Removable upper front of a power box; 60 a year. Seen from the front, x is measured from the centre line to the right and heights from the ground.

The panel screws to the side walls' flanges with M3 at x ±255, heights 185, 275, 365 and 511. The walls' outer faces are at x ±264.5, and their flanges leave 483 mm between them. A fixed panel ends at height 160 below; the case top is at 536.

Switchgear noses come through and stand 2 mm proud: one row 306 × 45 mm centred at x 0, height 340, and a breaker 54 × 45 mm centred at x 180, height 210. Two pull handles take M3 screws from behind at x ±252, heights 397 and 497, and each may be pulled with 140 N. The walls' flanges have 10 mm holes there, which take the heads of these screws. An M5 earth stud sits behind at x 200, height 470. IP20, clean room.

The panel has to come away by its handles, fit round the switchgear and close the case. I punch it from 1.52 mm steel, bend it and plate it with nickel, so it bonds to the walls.

It is 375 mm high and leaves a 1 mm gap above the fixed panel. Lips 11 mm deep run down both sides and wrap the walls with 0.5 mm of play. They locate the panel while the screws go in. The lower edge, which has no screws, is folded back 14 mm to stiffen it; the fold is 474 mm long and passes between the wall flanges.

The windows are 309 × 48 and 57 × 48 mm. That leaves 1.5 mm round the noses, enough for rail tolerance and far too little for a finger.

The handle holes lie 3 mm from the screw columns, and 14 and 32 mm from the nearest panel screws, so a pull reaches the walls without bending the middle of the sheet.

The model, in build123d:

```python
"""Front panel. The origin is the middle of its outer face, at height 348.5. Seen from the front, x runs to the left, y up and z back into the case."""

from collections import namedtuple
from build123d import *

T = 1.52                                # 16 gauge sheet
WIDTH, DEPTH, HEIGHT = 529, 364, 516    # over the walls, over the panels, without the feet
FOOT_H = 20
FOOT_X = 224
FOOT_Y, FOOT_SEAT = 150, 6
TOP = FOOT_H + HEIGHT
SIDE, FACE = WIDTH / 2, DEPTH / 2
RELIEF, PAST_BEND = 2, 1                # width of a bend relief, and its reach past the bend
LIP = 11
LIP_PLAY = 0.5
FRONT_FOLD = 474
PANEL_FOLD = 14
SPLIT_Z, SPLIT_GAP = 160, 1                                        # between the two panels of the front
HAT_T = 1.9
HAT_H = 15
EDGE_X = 255
COVER_YS = [69 * i for i in range(-2, 3)]
COLUMN_ZS = [59, 125, 224, 323, 422, 511]
SILL_XS = [-150, -50, 50, 150]
HEAD_XS, HEAD_Z = [-230, *SILL_XS, 230], TOP - 9
ANCHOR_XS, ANCHOR_Z = [-186, -62, 62, 186], 30
BRACKET_SCREWS = [(64, -83.5), (126, -83.5), (126, -108)]
FRONT_ZS = [*COLUMN_ZS[:2], 185, 275, 365, COLUMN_ZS[-1]]
SILL_YS, NUT_INSET = [-140, -50, 50, 140], 11
HAT_SCREWS = [(x, y) for x in (-25, 25) for y in (-140, 0, 140)]
CLEARANCE = {3: 4.5, 4: 5.5, 6: 7.5}                               # roomy: the patterns lie across bends
CLINCH = {3: (4.2, 6.3, 1.5), 4: (5.4, 7.9, 2), 6: (8.7, 11, 4)}   # hole, body, height
SEMS = {3: (8, 8, 0.5, 0.7, 5.5, 2), 4: (10, 10, 0.8, 1, 7, 2.6), 6: (16, 13, 1, 1.5, 10.5, 3.9)}  # length, washer d and t, spring washer, head d and h
PULL_X = 252
PULL_TOP = 497
PULL_SPAN = 100
PULL_HOLE = 3.4
GRIP_Z = 460
GRIP_PLATE = 4
GRIP_SCREWS = [(75 * (i - 1.5), -25) for i in range(4)]
DECK_Y = 58
DECK_Z = 385
DECK_D = 220
DECK_SCREW_YS = [-30, 58, 146]
SUPPLY_XS = [-148, -100, -25, 122]
SUPPLY_Y = 60
SUPPLY_PITCH = 150
BOARD_AT = (48, 5)
BOARD = (100, 80, 1.6)
BOARD_LIFT = 10
BOARD_HOLES = [(x, y) for x in (-45, 0, 45) for y in (-22, 35)]
RAIL_ZS = [340, 210]
RAIL_Y = -122
RAIL_SCREW_XS = [-200, 0, 200]
RAIL_H = 7.5
RAIL_T = 1
CARRIER_H = 50
CARRIER_PITCH = 24
WINDOW_PLAY = 3
UNIT = 18
NOSE_H = 45
NOSE = 62
STOP_W = 10
BRACKET_AT, BRACKET, BRACKET_DROP = (95, -97), (80, 46, 44), 26
THERMOSTAT_X = -28
THERMOSTAT_PITCH = 24
THERMOSTAT_EAR = 0.5
BAR_AT = (170, -60)
BAR = (134, 25.4, 6.35)
BAR_STUD_PITCH = 116
BAR_WAYS = [(11 * i, y) for y in (-6, 6) for i in range(4, -5, -1)]                     # one for each earth wire, clear of the carriers above
EARTH_STUD_AT = (170, 20)
STUD_D = 5
NUT_H = 4.7
LUG_T = 0.8                             # a ring lug lies under each bar screw and each earth stud's washer
WALL_STUD_AT, LOWER_STUD_AT, FRONT_STUD_AT = (-125, 120), (178, 85), (200, 470)
RUN_Y, DECK_EDGE = RAIL_Y + RAIL_H + NUT_INSET, DECK_Y - DECK_D / 2
TRUNK_Y, TRUNK_ZS, RISERS = -72, [*RAIL_ZS, 110], {"feed": -63, "supply": -27, "control": 72, "standby": 108}
OUTLET_RUN_Y, EARTH_RUN_Y, FAN_RUN_Y, FAN_LEAD_X, FRONT_BOND_X = -125, -45, -10, 160, 216
MOUNT_HOLE = 4.8
PUSH_IN = ("Tie mount", "Tie standoff")
CORE_Y = 60
FRAME_T = 3
HAT_X = 66
FRAME_PITCH = 130
RIGHT, LEFT, BACK, FORE, UP, DOWN = (1, 0, 0), (-1, 0, 0), (0, 1, 0), (0, -1, 0), (0, 0, 1), (0, 0, -1)
ON = (Align.CENTER, Align.CENTER, Align.MIN)
ABOVE, BELOW = 1, -1
FLIP = Rot(180, 0, 0)


def seat(at, out, x=None):
    """A place whose z axis points along out."""
    return Location(Plane(at, x_dir=x, z_dir=out))


FLOOR = FOOT_H + T
WALL_H, FRONT_H, LOWER_H = TOP - T - FLOOR, TOP - SPLIT_Z - SPLIT_GAP, SPLIT_Z - FOOT_H
WALLS = {-1: "Left wall-1", 1: "Right wall-1"}
PLACE = {
    "Base-1": Pos(0, 0, FOOT_H),
    "Top cover-1": seat((0, 0, TOP), DOWN, RIGHT),
    "Rear panel-1": seat((0, FACE, TOP - HEIGHT / 2), FORE, RIGHT),
    "Front panel-1": seat((0, -FACE, TOP - FRONT_H / 2), BACK, LEFT),
    "Connector panel-1": seat((0, -FACE, FOOT_H + LOWER_H / 2), BACK, LEFT),
    "Deck-1": seat((0, DECK_Y, DECK_Z), DOWN, RIGHT),
    "Fan bracket-1": seat((*BRACKET_AT, TOP - T), DOWN, RIGHT),
    **{wall: seat((s * SIDE, 0, FLOOR + WALL_H / 2), (-s, 0, 0), (0, -s, 0)) for s, wall in WALLS.items()},
    **{f"Rail carrier-{i}": seat((0, RAIL_Y + RAIL_H, z), BACK, LEFT) for i, z in enumerate(RAIL_ZS, 1)},
    **{f"Stiffener-{i}": seat((s * HAT_X, 0, FLOOR + HAT_H), DOWN, RIGHT) for i, s in enumerate(WALLS, 1)},
}
TRANSFORMER = Pos(0, CORE_Y, FLOOR + HAT_H)
GRIPS = [seat((s * SIDE, 0, GRIP_Z), (s, 0, 0), (0, s, 0)) for s in WALLS]
PULLS = [seat((s * PULL_X, -FACE, PULL_TOP - PULL_SPAN / 2), FORE, UP) for s in WALLS]
PULL_SEATS = [p * Pos(s * PULL_SPAN / 2, 0, -T) * FLIP for p in PULLS for s in (-1, 1)]
FEET = [Pos(sx * FOOT_X, sy * FOOT_Y, FOOT_H) for sx in (-1, 1) for sy in (-1, 1)]
BOARD_PLACE = Pos(*BOARD_AT, DECK_Z - T + BOARD_LIFT)
RAILS = [seat((0, RAIL_Y, z), FORE, RIGHT) for z in RAIL_ZS]
FAN_SOCKET = seat((BRACKET_AT[0], BRACKET_AT[1] - BRACKET[1] / 2, TOP - T - BRACKET_DROP), FORE, RIGHT)
THERMOSTAT = FAN_SOCKET * Pos(THERMOSTAT_X, 0, -T) * FLIP
BAR_PLACE = Pos(*BAR_AT, FLOOR + NUT_H)
EARTHED = {"Base-1": Pos(*EARTH_STUD_AT, FOOT_H),
           **{wall: seat((s * SIDE, *WALL_STUD_AT), (-s, 0, 0), (0, 0, s)) for s, wall in WALLS.items()},
           **{copy: seat((x, -FACE, z), BACK, UP) for copy, (x, z) in (("Connector panel-1", LOWER_STUD_AT), ("Front panel-1", FRONT_STUD_AT))}}
BAR_STUDS = [Pos(*BAR_AT, FOOT_H) * Pos(s * BAR_STUD_PITCH / 2, 0) for s in (-1, 1)]
STUDS, STUD_HOSTS = [*BAR_STUDS, *EARTHED.values()], ["Base-1"] * len(BAR_STUDS) + [*EARTHED]
Tie = namedtuple("Tie", "piece host place lift")


def lane(name, piece, host, origin, out, along, stations):
    """Tie points in a line, numbered in turn. stations: {distance from the origin: how far the loom's middle lies above the cradle}"""
    return {f"{name} {i}": Tie(piece, host, seat(origin, out, along) * Pos(s, 0), lift) for i, (s, lift) in enumerate(stations.items(), 1)}


def flange_lane(name, piece, row, s, stations):
    return lane(name, piece, f"Rail carrier-{row}", (0, RUN_Y, RAIL_ZS[row - 1] + s * CARRIER_H / 2), (0, 0, s), RIGHT, stations)


def riser(name, lifts):
    """A post on the back of each carrier, the upper one first."""
    return {f"{name} riser {i}": Tie("Tie post", f"Rail carrier-{i}", seat((RISERS[name], RAIL_Y + RAIL_H + T, z), BACK, UP), lift)
            for i, (z, lift) in enumerate(zip(RAIL_ZS, lifts), 1)}


def hats(name, y, lifts):
    """A mount on each floor stiffener, the left one first."""
    return {f"{name} hat {i}": Tie("Tie mount", f"Stiffener-{i}", Pos(s * HAT_X, y, FLOOR + HAT_H), lift) for i, (s, lift) in enumerate(zip(WALLS, lifts), 1)}


TIES = {
    **flange_lane("dc run", "Tie mount", 1, ABOVE, {108: 1.5, 27: 1.5, -36: 2.5, -117: 3.5, -162: 4.5}),
    **flange_lane("ac run", "Tie standoff", 1, BELOW, {-108: 1.5, -54: 4.5, 36: 4.5, 90: 5, 180: 5}),
    **flange_lane("upper run", "Tie mount", 2, ABOVE, {27: 2.5, -36: 2.5, -117: 2, -162: 1.5}),
    **flange_lane("lower run", "Tie mount", 2, BELOW, {36: 1.5, -36: 1.5, -108: 1.5, -144: 1}),
    **riser("feed", (4, 4)), **riser("supply", (4, 3)), **riser("control", (2.5, 2)), **riser("standby", (2.5, 2.5)),
    **lane("front bond", "Tie mount", "Rail carrier-1", (FRONT_BOND_X, 0, RAIL_ZS[0] + CARRIER_H / 2), UP, BACK, {RUN_Y: 2.5}),
    **lane("supply run", "Tie mount", "Deck-1", (0, DECK_EDGE, DECK_Z - NUT_INSET), FORE, RIGHT, {-120: 2, -72: 4, 18: 2, 106: 2}),
    **lane("board", "Tie mount", "Deck-1", (0, DECK_EDGE + NUT_INSET, DECK_Z), UP, RIGHT, {54: 3}),
    **lane("fan lead", "Tie mount", "Deck-1", (FAN_LEAD_X, 0, DECK_Z), UP, BACK, {-15: 3}),
    **lane("ac trunk", "Tie post", WALLS[1], (SIDE - T, TRUNK_Y, 0), LEFT, UP, dict(zip(TRUNK_ZS, (2.5, 5.5, 5.5)))),
    **lane("dc trunk", "Tie post", WALLS[-1], (T - SIDE, TRUNK_Y, 0), RIGHT, UP, dict.fromkeys(TRUNK_ZS, 4.5)),
    **lane("ac floor", "Tie post", "Base-1", (0, OUTLET_RUN_Y, FLOOR), UP, RIGHT, {177: 5.5, 128: 5.5}),
    **lane("dc floor", "Tie post", "Base-1", (0, OUTLET_RUN_Y, FLOOR), UP, RIGHT, {-187: 4.5, -142: 3.5}),
    **lane("earth run", "Tie post", "Base-1", (0, EARTH_RUN_Y, FLOOR), UP, RIGHT, {0: 4.5, -200: 2.5}),
    **hats("outlet", OUTLET_RUN_Y, (1.5, 2.5)), **hats("earth", EARTH_RUN_Y, (2.5, 4.5)),
    **lane("fan run", "Tie pad", "Top cover-1", (0, FAN_RUN_Y, TOP - T), DOWN, RIGHT, {-50: 1, 45: 1.5}),
    **lane("fan drop", "Tie pad", "Top cover-1", (BRACKET_AT[0], 0, TOP - T), DOWN, BACK, {-45: 2}),
}
Device = namedtuple("Device", "place width ways")
ROWS = [{"Power lamp-1": (1, 2), "Control breaker-1": (2, 2), "Transformer breaker-1": (2, 2), **{f"Branch breaker-{i}": (2, 2) for i in range(1, 6)},
         "Run lamp-1": (1, 2), "Start switch-1": (1, 2)},
        {"Main breaker-1": (3, 2), "Surge protector-1": (2, 2), "Line filter-1": (4, 3), "Contactor-1": (3, 4), "Contactor-2": (3, 4),
         "Inrush limiter-1": (2, 2), "Control supply-1": (3, 2), "Safety relay-1": (3, 6)}]
ROW_W = [UNIT * sum(units for units, _ in row.values()) for row in ROWS]
DEVICES, END_STOPS = {}, []
for rail, row, row_w in zip(RAILS, ROWS, ROW_W):
    END_STOPS += [rail * Pos(s * (row_w + STOP_W) / 2, 0) for s in (1, -1)]
    edge = row_w / 2
    for name, (units, ways) in row.items():
        DEVICES[name] = Device(rail * Pos(edge - units * UNIT / 2, 0), units * UNIT, ways)
        edge -= units * UNIT
Screw = namedtuple("Screw", "size seat holds into grip")


def screws(size, holds, into, out, points, grip=2 * T, place=Pos()):
    return [Screw(size, place * seat(p, out), holds, into, grip) for p in points]


SCREWS = [
    *screws(3, "Rear panel-1", "Top cover-1", BACK, [(x, FACE, HEAD_Z) for x in HEAD_XS]),
    *screws(3, "Rear panel-1", "Base-1", BACK, [(x, FACE, COLUMN_ZS[0]) for x in SILL_XS]),
    *screws(3, "Connector panel-1", "Base-1", FORE, [(x, -FACE, COLUMN_ZS[0]) for x in SILL_XS]),
    *screws(3, "Top cover-1", "Fan bracket-1", UP, [(x, y, TOP) for x, y in BRACKET_SCREWS]),
    *screws(3, "Interlock board-1", None, UP, [(x, y, BOARD[2]) for x, y in BOARD_HOLES], 0, BOARD_PLACE),
    *screws(3, "Thermostat-1", "Fan bracket-1", UP, [(0, s * THERMOSTAT_PITCH / 2, THERMOSTAT_EAR) for s in (-1, 1)], THERMOSTAT_EAR + T, THERMOSTAT),
    *screws(4, "Earth bar-1", None, UP, [(x, y, BAR[2] + LUG_T) for x, y in BAR_WAYS], 0, BAR_PLACE),
    *screws(3, "Deck-1", None, DOWN, [(x, SUPPLY_Y + s * SUPPLY_PITCH / 2, DECK_Z - T) for x in SUPPLY_XS for s in (-1, 1)], 0),
    *[Screw(6, foot * Pos(0, 0, -FOOT_SEAT) * FLIP, "Foot", "Base-1", FOOT_SEAT + T) for foot in FEET],
    *[Screw(4, tie.place * Pos(0, 0, -T - RAIL_T * ("carrier" in tie.host)) * FLIP, tie.host, tie.piece, 0) for tie in TIES.values() if tie.piece == "Tie post"],
]
FLUSH = []
for i, (s, wall) in enumerate(WALLS.items(), 1):
    out = (s, 0, 0)
    SCREWS += [
        *screws(4, "Top cover-1", wall, UP, [(s * EDGE_X, y, TOP) for y in COVER_YS]),
        *screws(3, "Rear panel-1", wall, BACK, [(s * EDGE_X, FACE, z) for z in COLUMN_ZS]),
        *screws(3, "Front panel-1", wall, FORE, [(s * EDGE_X, -FACE, z) for z in FRONT_ZS if z > SPLIT_Z]),
        *screws(3, "Connector panel-1", wall, FORE, [(s * EDGE_X, -FACE, z) for z in FRONT_ZS if z < SPLIT_Z]),
        *screws(4, "Base-1", wall, DOWN, [(s * EDGE_X, y, FOOT_H) for y in SILL_YS]),
        *screws(4, "Base-1", f"Stiffener-{i}", DOWN, [(s * HAT_X + x, y, FOOT_H) for x, y in HAT_SCREWS], T + HAT_T),
        *screws(4, wall, "Deck-1", out, [(s * SIDE, y, DECK_Z - NUT_INSET) for y in DECK_SCREW_YS]),
        *screws(4, f"Rail-{i}", f"Rail carrier-{i}", UP, [(x, 0, RAIL_T - RAIL_H) for x in RAIL_SCREW_XS], RAIL_T + T, RAILS[i - 1]),
        *screws(6, "Transformer-1", f"Stiffener-{i}", UP, [(s * HAT_X, y / 2, FRAME_T) for y in (-FRAME_PITCH, FRAME_PITCH)], FRAME_T + HAT_T, TRANSFORMER),
    ]
    FLUSH += screws(4, f"Lifting grip-{i}", wall, UP, [(x, y, GRIP_PLATE) for x, y in GRIP_SCREWS], GRIP_PLATE + T, GRIPS[i - 1])
    for k, z in enumerate(RAIL_ZS, 1):
        SCREWS += screws(4, wall, f"Rail carrier-{k}", out, [(s * SIDE, RUN_Y, z + dz / 2) for dz in (-CARRIER_PITCH, CARRIER_PITCH)])
ANCHORS = screws(4, "Rear panel-1", "Base-1", BACK, [(x, FACE, ANCHOR_Z) for x in ANCHOR_XS])   # M4, for the tool frame's anchor bracket
NUTS = [s._replace(seat=s.seat * Pos(0, 0, -s.grip) * FLIP) for s in SCREWS + FLUSH + ANCHORS if s.grip]


def fold(x, y, way, length, height, relief=RELIEF):
    """Turns an edge up, between two reliefs. x, y: the middle of the flange's outer face, which looks toward the angle way."""
    root, edge = 2 * T + PAST_BEND, Pos(x, y) * Rot(0, 0, way)
    with Locations(edge):
        Box(2 * root, length + 2 * relief, T, align=ON, mode=Mode.SUBTRACT)
    with BuildSketch() as section:
        Polygon((-root, 0), (0, 0), (0, height), (-T, height), (-T, T), (-root, T), align=None)
        fillet(section.vertices().sort_by_distance((0, 0))[0], 2 * T)
        fillet(section.vertices().sort_by_distance((-T, T))[0], T)
    extrude(edge * Rot(90, 0, 0) * section.sketch, length / 2, both=True)


def pierce(copy, places, d):
    """Round holes at places of the product."""
    with Locations(*[PLACE[copy].inverse() * p for p in places]):
        Cylinder(d / 2, 10, mode=Mode.SUBTRACT)


def screw_holes(copy):
    """Clearance holes for the screws that hold a piece, and holes for its clinch nuts, earth studs and push-in tie mounts."""
    for tie in TIES.values():
        if tie.host[:-2] == copy[:-2] and tie.piece in PUSH_IN:
            pierce(tie.host, [tie.place], MOUNT_HOLE)
    if copy in EARTHED:
        pierce(copy, [p for p, host in zip(STUDS, STUD_HOSTS) if host == copy], STUD_D)
    for size in SEMS:
        for places, d in (([s.seat for s in SCREWS + ANCHORS if (s.holds, s.size) == (copy, size)], CLEARANCE[size]),
                          ([n.seat for n in NUTS if (n.into, n.size) == (copy, size)], CLINCH[size][0])):
            if places:
                pierce(copy, places, d)


def lips(y, length):
    for s in (-1, 1):
        fold(s * (SIDE + LIP_PLAY + T), y, 90 - 90 * s, length, LIP)


with BuildPart() as panel:
    Box(WIDTH, FRONT_H, T, align=ON)
    lips(0, FRONT_H)
    fold(0, -FRONT_H / 2, -90, FRONT_FOLD, PANEL_FOLD)
    for place, width in ((RAILS[0], ROW_W[0]), DEVICES["Main breaker-1"][:2]):             # windows for the DIN 43880 noses
        with Locations(PLACE["Front panel-1"].inverse() * place * Pos(0, 0, NOSE)):
            Box(width + WINDOW_PLAY, NOSE_H + WINDOW_PLAY, 10, mode=Mode.SUBTRACT)
    pierce("Front panel-1", PULL_SEATS, PULL_HOLE)
    screw_holes("Front panel-1")

result = panel.part
```
